Ten hinges in each robot hand are turned by a cord that lies on a drum round the hinge pin. Design that drum. It must also take the side thrust between the hinge's two nylon links.

The pin is 3 mm steel, fixed in the outer link. Along it, measured from the seat in the inner link, the seat in the outer link is at 2.0 mm. Both seats are 0.3 mm deep and 11.2 mm across, so the open gap between the links is only 1.4 mm. The outer link's seat is open toward that link's hinge end, so that the link slides on over the drum. The cord is 1.1 mm thick where it is spliced, and its middle must run 5.0 mm from the pin's axis, since that sets how far the hinge turns.

Its pull reaches 284 N. The cord ends in the outer link, so drum and pin move together, and the inner link rubs on the drum with its seat and with the flush end of its bronze bush, 6 mm across. The cord must never get between drum and link. Dry indoor use; 500 a year.

The cord's line fixes the root: 2 x 5.0 - 1.1 = 8.9 mm. The rims are 10.6 mm across and lie in the two seats, so the cord meets no open edge that it could slip behind, save at the open side of the outer seat. There the gap behind the rim is 2.0 - 1.8 = 0.2 mm at most, too narrow for the cord.

The drum is 1.8 mm wide, with 0.1 mm of play at each seat. A groove of 1.2 mm takes the spliced cord and leaves two flanges of 0.3 mm.

Even if the cord doubled back, 2 x 284 N on 3 x 1.8 mm of pin would be 105 MPa, well under the yield of 6061-T6. The 3.1 mm bore hardly moves on the pin, so it needs no bush. The faces do rub on nylon and bronze, and bare aluminium would wear there, so the drum is hard-anodised after turning, grooving, reaming and parting from rod.

The spliced cord stands 0.25 mm out of the groove and would chafe on sharp rims, so both edges at the groove are rounded to a radius of 0.1 mm before anodising. That leaves 0.2 mm of each flange at the full 10.6 mm.

The model, in CadQuery:

```python
"""Hinge drum. The cord's drum and a thrust washer of the hinge in one.
The pin lies along z; z = 0 is the drum's face toward the inner link, 0.1 from that link's seat."""

import cadquery as cq

HINGE_DRUM_T = 1.8
HINGE_DRUM_GROOVE = 1.2
HINGE_DRUM_RIM = 0.3
HINGE_DRUM_BORE = 3.1
HINGE_DRUM_ROUND = 0.1  # radius of the rims' edges at the groove, on which the cord bears
SPLICED_D = 1.1
LINK_ARM = 5


def drum_sizes(arm):
    """Outer and root diameter of a hinge's drum."""
    return 2 * (arm + HINGE_DRUM_RIM), 2 * arm - SPLICED_D


def reel(outer, root, low, groove, high):
    """The outside of a wheel with one groove between flanges low and high thick, from z = 0 upward, as (radius, z)."""
    return [(outer / 2, 0), (outer / 2, low), (root / 2, low), (root / 2, low + groove), (outer / 2, low + groove), (outer / 2, low + groove + high)]


def wheel(outer, root, bore, width, groove):
    flange = (width - groove) / 2
    return (
        cq.Workplane("XZ")
        .polyline([(bore / 2, 0), *reel(outer, root, flange, groove, flange), (bore / 2, width)])
        .close()
        .revolve(360, (0, 0), (0, 1))
        # of the rims' four edges, the middle two are at the groove
        .edges("%CIRCLE")
        .filter(lambda e: e.radius() > (outer + root) / 4 and flange / 2 < e.Center().z < width - flange / 2)
        .fillet(HINGE_DRUM_ROUND)
    )


result = wheel(*drum_sizes(LINK_ARM), HINGE_DRUM_BORE, HINGE_DRUM_T, HINGE_DRUM_GROOVE)
```
